In the dock of a robot vacuum a 1,000 W mains suction motor hangs under the bag chamber. This part encloses and carries it. Depths are below the chamber's underside, radii from the motor's axis.

- Motor, 1.3 kg: fan shroud 104 across from 5 to 41 deep, body 72 across to 97, tail 30 across to 103.5. It blows out downward through the shroud's floor.
- Rubber mounts: one round the shroud's top, needing a bore of 110; one on the tail, 38 across outside, with 3 mm of rubber under the tail
- Chamber: four 2.9 screws from below at radius 63, at 70°, 140°, 220° and 290°
- A felt-lined tub surrounds the upper part and takes the exhaust. Its floor, 64 to 67 deep, carries 12 of felt and has an opening 87.6 across; its wall is about 60 away at 0°.
- Free depth 112
- The motor's lead, with its plug, leaves downward
- Hot air, mains parts: flame-rated
- 60,000 a year

Heat and mains parts decide the material: glass-filled, flame-rated PBT stays stiff near a hot motor.

The pot follows the motor in two steps, 110 across inside at the shroud and 80 at the body, with 3.5 walls. The narrow part, 87 outside, just passes the tub's floor. Between the steps lies a flat cone, and twenty 8.6 windows pierce it, about 1,160 mm² in all. They open into the tub, right below the shroud's outlets. The felt sets the cone's height: with its foot 3.6 lower and a rise of 8, the windows' inner edges would dip almost 2 mm into the felt, and the air would find only about 630 mm² between cone and felt, little more than half of the windows' area. So the cone starts higher and rises by only 5. Every window clears the felt by more than 1.5 mm, the air finds about 1,500 mm², and the felt keeps its 12. Under the shroud's edge almost 3 mm stay free, for the rubber mounts to give. The flow is still to be tested.

Because the windows sit on a slope, core and cavity meet inside them along the pull, so the mould needs no slides.

A ring on the floor holds the tail's mount. Four 13 mm holes round it let the plug through, and let some air run down past the motor's body.

Four ears at the rim take the screws from below. They are rounded into the wall, since they carry the motor's 13 N and any knocks.

CAD program (build123d, mm):

```python
"""Motor housing. The origin lies on the ground under the dock, on the motor's axis, with z up; the chamber's underside is at z = 166."""

import math
from build123d import *

DRAFT = 0.6
FILLET = 1.0
CLEAR_D = 3.3
LINER = 3.5
CHAMBER_Z = (166, 306)
DOCK_FILLET = 1.8
POT_Z = (56, 120)
POT_R = (40, 55)
POT_SCREWS = [(63, angle) for angle in (70, 140, 220, 290)]


def polar(radius, degrees, about=(0, 0)):
    return about[0] + radius * math.cos(math.radians(degrees)), about[1] + radius * math.sin(math.radians(degrees))


def outline(corners, inset=0.0, z=0.0):
    """A closed sketch through corners (x, y) or (x, y, radius), anticlockwise, offset inward by inset."""
    spots, runs = [Vector(c[0], c[1], z) for c in corners], []
    for k, corner in enumerate(corners):
        a, b = (spots[k] - spots[k - 1]).normalized(), (spots[(k + 1) % len(spots)] - spots[k]).normalized()
        inward = Vector(-a.Y - b.Y, a.X + b.X) / (1 + a.dot(b))
        tip, hand = spots[k] + inward * inset, math.copysign(1, a.cross(b).Z)
        if len(corner) > 2 and corner[2]:
            r = max(corner[2] - hand * inset, 0.2)
            reach = r * abs(a.cross(b).Z) / (1 + a.dot(b))
            runs.append((tip - a * reach, tip + (inward - inward.normalized()) * (hand * r), tip + b * reach))
        else:
            runs.append((tip,))
    edges = []
    for run, following in zip(runs, runs[1:] + runs[:1]):
        edges += [Edge.make_three_point_arc(*run)] if len(run) > 1 else []
        edges += [Edge.make_line(run[-1], following[0])] if (run[-1] - following[0]).length > 1e-6 else []
    return Wire(edges)


def lean(height, draft=DRAFT):
    return abs(height) * math.tan(math.radians(draft))


def peg(at, d, z0, z1, draft=DRAFT, on=Plane.XY):
    """A round post or hole, d across at z0, that narrows toward z1 by the draft."""
    base = Plane((*at, z0), x_dir=(0.6, 0.8, 0), z_dir=(0, 0, z1 - z0))
    return on * (Solid.make_cone(d / 2, d / 2 - lean(z1 - z0, draft), abs(z1 - z0), base) if draft else Solid.make_cylinder(d / 2, abs(z1 - z0),
        base))


def section_rz(profile):
    """A sketch in the plane through the z axis, from corners (r, z) or (r, z, radius)."""
    return Plane.XZ * Face(outline(profile))


def turned(profile, at=(0, 0), start=0, sweep=360):
    """Corners (r, z) revolved about an upright axis."""
    return Pos(*at) * Rot(0, 0, start) * Solid.revolve(section_rz(profile), sweep, Axis.Z)


def slab(x0=-600, x1=600, y0=-600, y1=600, z0=-600, z1=600):
    """A box by its limits; those left out lie far away."""
    (x0, x1), (y0, y1), (z0, z1) = sorted((x0, x1)), sorted((y0, y1)), sorted((z0, z1))
    return Solid.make_box(x1 - x0, y1 - y0, z1 - z0, Plane((x0, y0, z0)))


def edges_at(shape, z):
    return shape.edges().filter_by_position(Axis.Z, z - 0.01, z + 0.01)


def rooted(wall, z, r=FILLET):
    """A wall or post that stands on the plane z, or hangs from it, with a fillet round its root."""
    plate = slab(z0=z, z1=z + math.copysign(5, z - wall.center().Z))
    stand = wall.fuse(plate)
    return stand.fillet(r, [edge for edge in edges_at(stand, z) if edge.center().length < 500]).cut(plate)


def join(*solids):
    add(list(solids))


def cut(*solids):
    add(list(solids), mode=Mode.SUBTRACT)


def pot_room():
    (z0, step), (r0, r1), top = POT_Z, POT_R, CHAMBER_Z[0]
    return turned([(0, z0 + LINER), (r0 - 0.7, z0 + LINER, DOCK_FILLET), (r0, step - 2), (r1 - 0.5, step + 3, DOCK_FILLET), (r1, top), (0, top)])


def pot_outside():
    """Its cone is flat and high, so that the windows clear the tub's felt, whose top lies at z = 114.3."""
    (z0, step), (r0, r1), top, heel = POT_Z, POT_R, CHAMBER_Z[0], DOCK_FILLET + LINER
    return turned([(0, z0), (r0 + LINER - 0.7, z0, heel), (r0 + LINER, step - 4, DOCK_FILLET), (r1 + LINER - 0.5, step + 1, heel),
                   (r1 + LINER, top), (0, top)])


def pot_windows():
    return [peg(polar(sum(POT_R) / 2 + 0.8, a), 8.6, POT_Z[1] + 4, POT_Z[1] - 9, 0) for a in range(0, 360, 18)]


z0, top = POT_Z[0], CHAMBER_Z[0]
neck = rooted(pot_outside(), top - LINER, DOCK_FILLET)
with BuildPart() as pot:
    join(pot_outside(), *[peg(polar(*at), 14, top, top - LINER, 0) for at in POT_SCREWS])
    join(*[neck & peg(polar(*at), 14, top, top - 2 * LINER, 0) for at in POT_SCREWS])
    cut(pot_room(), *[peg(polar(*at), CLEAR_D, top, top - LINER, 0) for at in POT_SCREWS],
        *[peg(polar(30, a), 13, z0, z0 + LINER, 0) for a in range(0, 360, 90)], *pot_windows())  # the motor's plug passes the floor's holes
    join(turned([(18.9, z0 + 1), (20.8, z0 + 1), (20.7, z0 + 10), (19, z0 + 10)]))

result = pot.part
```
